This piece joins the bottom of a small oil damper and its coil spring to a suspension arm, and 320 are needed a year. The arm holds it on a 6 mm cross pin in a window 10 mm wide and 24 mm long, with the arm's top face 5 mm above the pin, while the damper leans 16 to 30 degrees from square to the arm. Measured up the damper's axis from the pin, the spring (22.8 mm outside, 2.2 mm wire) must be seated at 20 mm and a 15 mm rubber bump stop at 24 mm, the damper rod ends in a 9 mm long M5 thread, and a hard bump sends 270 N through the joint.

Everything except the eye is round about the damper's axis, so I turn it from 6061 bar, then mill two flats and ream the pin hole.

The flats leave an eye 9.6 mm wide, 0.2 mm clear each side in the window. The pin bears on it with 270 / (6 × 9.6) = 4.7 MPa.

The spring sits on a 24 mm flange, 3 mm thick, round an 18 mm spigot that fits its 18.4 mm inside. The spigot's top is also the seat for the bump stop. The flange's underside is 17 mm above the pin: at 30 degrees its low edge is 17 cos 30° − 12 sin 30° = 8.7 mm up, 3.7 mm clear of the arm. The M5 thread is 10 mm deep, enough for the rod's 9 mm, and its drilling ends well above the pin hole.

CAD program (CadQuery, mm):

```python
"""Shock foot."""

import cadquery as cq

PIN_D = 6
EYE_W = 9.6
PERCH = 20
PERCH_T = 3
FOOT_TOP = 24
FOOT_THREAD = 10
EYE_END, EYE_H = 6, 11
SPRING_D = 22.8
SPRING_WIRE = 2.2
PITCH = {5: 0.8}
BOTH = (-1, 1)

# Half the section of the turned piece, as (radius, z)
spigot = SPRING_D / 2 - SPRING_WIRE - 0.2
eye = [(0, -EYE_END), (5.5, -EYE_END), (6.5, 1 - EYE_END), (6.5, PERCH - PERCH_T)]
foot = (
    cq.Workplane("XZ")
    .polyline(eye + [(12, PERCH - PERCH_T), (12, PERCH), (spigot, PERCH), (spigot, FOOT_TOP), (0, FOOT_TOP)])
    .close()
    .revolve(360, (0, 0), (0, 1))
)

# Flats on both sides of the eye
flats = (
    cq.Workplane("XY", origin=(0, 0, -EYE_END))
    .pushPoints([(0, s * (EYE_W / 2 + 7) / 2) for s in BOTH])
    .rect(14, 7 - EYE_W / 2)
    .extrude(EYE_END + EYE_H)
)
pin = cq.Workplane("XZ").circle(PIN_D / 2).extrude(EYE_W / 2, both=True)
foot = foot.cut(flats).cut(pin)

# A blind thread, with the tapping drill two pitches deeper.
foot = (
    foot.faces(">Z")
    .workplane(origin=(0, 0, FOOT_TOP))
    .cboreHole(round(5 - PITCH[5], 1), 5, FOOT_THREAD, depth=FOOT_THREAD + 2 * PITCH[5])
)

result = foot
```
